- Stops a robot's battery sliding out of its back, and holds the hatch shut at the bottom.
- Datum: middle of the torso's lower rear edge; z up.
- Floor plate in front: its rear edge covers z = 4.25 to 7.25.
- Side walls at x = ±33.
- 3 mm of depth between the floor plate and the closed hatch.
- The hatch has a magnet, 6 mm across and 3 mm thick, centred at x = 0, z = 5. A like magnet must touch it.
- Battery: 52 g, 21 mm high, its long edges rounded to 5.2 mm, held down on the floor plate by a strap. With the strap undone it is lifted over the sill and out, under a rail whose lower edge is at z = 32.5.
- A finger must be able to get behind the hatch's lower edge.
- Load: the battery's push when the robot topples.
- Ten a year, used indoors.

How high can the lip be? Between floor and rail there are 25.25 mm and the battery takes 21, so anything over 4.25 mm would trap it. I choose 3 mm, which leaves 1.25 mm for lifting it out. The lip meets the battery on its rounded edge, and a loose battery could ride up over it; the strap keeps it down, and so the lip holds it back.

The sill fills the 3 mm of depth and is laser cut from plywood. Its main strip is 66 × 6 mm. It covers the floor plate's rear edge, where it is glued, and stands 3 mm above it.

The magnet's centre is too low for that strip alone, so a tongue 14 mm wide runs down to the torso's lower edge. The 6.2 mm seat goes right through and leaves 1.9 mm of wood below and 2.1 above. The magnet fills the thickness and backs onto the floor plate's edge. On either side of the tongue the space under the floor stays open, 4.25 mm high, and there a fingertip hooks the hatch.

The part in build123d (millimetres):

```python
"""Sill. The origin is in the middle of the torso's lower edge, on the face toward the hatch; y is up and z points forward, to the floor plate."""

from build123d import *

SERVO_W = 12.5
HORN_TOP = 32
FOOT_T = 2
ANKLE_Z = FOOT_T + SERVO_W / 2
LINK_UP = 24
HIP_Z = ANKLE_Z + LINK_UP
TORSO_W = 72
TORSO_Z = 60
WALL = 3  # thickness of the torso's side walls
INNER_X = TORSO_W / 2 - WALL
PLY = 3
PLATE_Z = HIP_Z + HORN_TOP
SILL_LIP, SILL_TONGUE, CATCH_Z = 3, 14, 65
MAGNET_D = 6
GLUE_GAP = 0.2
UPWARD = (Align.CENTER, Align.MIN)

with BuildPart() as sill:
    with BuildSketch():
        Rectangle(SILL_TONGUE, PLATE_Z - TORSO_Z, align=UPWARD)
        with Locations((0, PLATE_Z - TORSO_Z)):
            Rectangle(2 * INNER_X, PLY + SILL_LIP, align=UPWARD)
        with Locations((0, CATCH_Z - TORSO_Z)):
            Circle((MAGNET_D + GLUE_GAP) / 2, mode=Mode.SUBTRACT)
    extrude(amount=PLY)

result = sill.part
```
